- Closes the top of a robot's picking hand over its moving racks and fingers.
- Datum: the hand's middle, at wrist axis height; x runs along the fingers, y across, z up.
- It meets a lower shell at z = 16 mm. The shell is 108 mm long and 68 mm wide.
- The shell's four lugs have outer faces at y = ±32 and screw holes at x = ±47, z = 20.
- Fingers leave through both ends. With roll and opening they sweep y = ±21.2 and up to z = 41.
- Inside, moving parts rise to z = 42.3.
- Forearm parts pass at y = +37 and y = −44.
- It brushes against leaves and fruit; damp air, wiped clean.
- One per hand, 5 a year.

Leaves and fruit slide along this cover, so its top must have no sharp edges: the ends are rounded at 22 mm and the long edges bevelled by 8 mm. That alone would leave square edges on the notches in the ends, and on the four corners where the ends meet the side walls. So the corners are rounded by 2 mm on the outside, from the rim up to the roof and on along its long edges, and the notches by 1 mm. In the roof the notches have 3 mm corners, so that their rounding runs on unbroken. Such a shell is quick to print in PA12 powder and needs no mould for five a year. Paint gives it a surface that wipes clean.

It is 112 mm long, 68 mm wide and 32 mm high, with 2 mm walls. The inside roof at z = 46 clears the moving parts by 3.7 mm.

Each end has a notch 46 mm wide, open from the rim upward. The fingers pass with 1.8 mm to spare on each side at full roll and opening.

The side walls go over the shell's lugs. With 2 mm of wall there, the cover's inside and the lugs would both measure 64 mm across, and a print that comes out a little tight would jam. So each side wall is relieved inside by 0.3 mm at the lugs, from the rim to z = 25, which gives 0.6 mm of play in all and leaves 1.7 mm of wall there. Four small screws go in from the sides through 2.5 mm holes, and their heads stay inside the forearm's clearance.

CAD program (CadQuery, mm):

```python
"""Hand cover."""

import cadquery as cq

WALL = 2  # printed covers
HAND_L, HAND_W, HAND_H, HAND_R, HAND_NOTCH, HAND_BOLT = 112, 68, (16, 48), 22, (42, 46), (47, 20)
HAND_BEVEL = 8
HAND_EDGE, NOTCH_EDGE, NOTCH_CORNER = 2, 1, 3  # outside roundings of cover and notches, and the notches' corners in the roof
LUG_PLAY, LUG_PLAY_TOP = 0.3, 25  # on each side, over the shell's lugs


def mirrored(half):
    """The corners of an outline that is symmetric about its y axis."""
    return [*half, *[(-x, y) for x, y in reversed(half)]]


def hand_body(wall):
    """The hand's white cover, or the room inside it; its long top edges are bevelled."""
    (low, top), half, bevel = HAND_H, HAND_W / 2 - wall, HAND_BEVEL - 0.6 * wall
    section = (
        cq.Workplane("YZ")
        .polyline(mirrored([(half, low), (half, top - wall - bevel), (half - bevel, top - wall)]))
        .close()
        .extrude(HAND_L / 2, both=True)
        .edges("|X").edges(">>Z[-2]")
        .fillet(4 - wall)
    )
    return (
        cq.Workplane("XY", origin=(0, 0, low))
        .box(HAND_L - 2 * wall, HAND_W, top - wall - low, centered=(True, True, False))
        .edges("|Y and >Z")
        .fillet(HAND_R - wall)
        .intersect(section)
    )


# Each rounding starts from an edge of the roof, and runs on along the edges that follow smoothly, down to the rim
cover = hand_body(0).edges("|X").edges(">Z").fillet(HAND_EDGE)

notch = (
    cq.Workplane("XY", origin=(HAND_NOTCH[0], 0, HAND_H[0]))
    .box(HAND_L - HAND_NOTCH[0], HAND_NOTCH[1], HAND_H[1] - HAND_H[0], centered=(False, True, False))
    .edges("|Z and <X")
    .fillet(NOTCH_CORNER)
)
cover = (
    cover.cut(notch)
    .cut(notch.mirror("YZ"))
    .edges("|Y")
    .filter(lambda e: abs(abs(e.Center().x) - HAND_NOTCH[0]) < 0.01 and e.Center().z > HAND_H[1] - HAND_R)
    .fillet(NOTCH_EDGE)
)

cover = cover.cut(hand_body(WALL))

lug_end = HAND_L / 2 - WALL
lug_middle = (HAND_NOTCH[0] + lug_end) / 2
lugs = (
    cq.Workplane("XY", origin=(0, 0, HAND_H[0]))
    .pushPoints([(-lug_middle, 0), (lug_middle, 0)])
    .box(
        lug_end - HAND_NOTCH[0],
        HAND_W - 2 * WALL + 2 * LUG_PLAY,
        LUG_PLAY_TOP - HAND_H[0],
        centered=(True, True, False),
    )
)
bolts = (
    cq.Workplane("XZ")
    .pushPoints([(-HAND_BOLT[0], HAND_BOLT[1]), HAND_BOLT])
    .circle(2.5 / 2)
    .extrude(HAND_W / 2, both=True)
)

result = cover.cut(lugs).cut(bolts)
```
